A conveyor belt for bags, 2 mm thick, is driven by two equal rollers on one shaft, with a chain sprocket between them. Please design the roller; 3,000 a year.

Measure along the shaft from the conveyor's middle. Sprocket and chain need the first 12 mm on each side. The bearing's inner ring begins at 54.5 and must be held there by the roller; that ring is 18.4 across at its face. The fixed bearing housing around it, 42 across, starts at the same 54.5.

The shaft is 12 mm, with one flat 5 mm from its axis that reaches 41 mm out from the middle. The belt's underside runs 25 mm from the axis. Both rollers together pass 0.7 Nm at up to 75 rpm. The room is dry.

The belt's height fixes the diameter at 50 mm. What remains is the length, the grip on the shaft and the contact with the bearing.

I turn it from 6061 bar and ream the 12 mm bore in the same chucking, so the running surface is true to the shaft. The body is 40 long, from 13 to 53 mm, which clears the sprocket by 1 mm and the fixed housing by 1.5 mm. A boss 18 across carries on to 54.5 and touches only the bearing's inner ring.

One radial M5 thread at mid-length takes a set screw onto the shaft's flat. With a 16 mm screw the outer end sits 4 mm under the surface, so the belt never meets it. The pull is small: 0.7 Nm at the belt's 26 mm mean radius is 27 N for the pair. The edges have 0.5 mm chamfers.

The part in CadQuery (millimetres):

```python
"""Drive roller. z = 0 is the middle of its body, 33 mm from the conveyor's middle; +z points outward, to the bearing."""

import cadquery as cq

SHEET = 1.5
SHAFT = 12
ROLLER_D = 50
BED_W = 160
BED_IN = BED_W / 2 - SHEET
ROLLER_SEAT_L = 24
ROLLER_L = 40
ROLLER_Y = 33


def turned(*profile):
    """A solid of revolution about z from (diameter, z) corners."""
    return (
        cq.Workplane("XZ")
        .polyline([(d / 2, z) for d, z in profile])
        .close()
        .revolve(360, (0, 0), (0, 1))
    )


def radial(d, z, reach=30):
    """A set screw's hole along +x."""
    return cq.Workplane("YZ", origin=(0, 0, z)).circle(d / 2).extrude(reach)


end, boss = ROLLER_L / 2, BED_IN - ROLLER_SEAT_L - ROLLER_Y
roller = turned(
    (SHAFT, -end), (ROLLER_D - 1, -end), (ROLLER_D, 0.5 - end), (ROLLER_D, end - 0.5), (ROLLER_D - 1, end),
    (18, end), (18, boss), (SHAFT, boss),
).cut(radial(5, 0))

result = roller
```
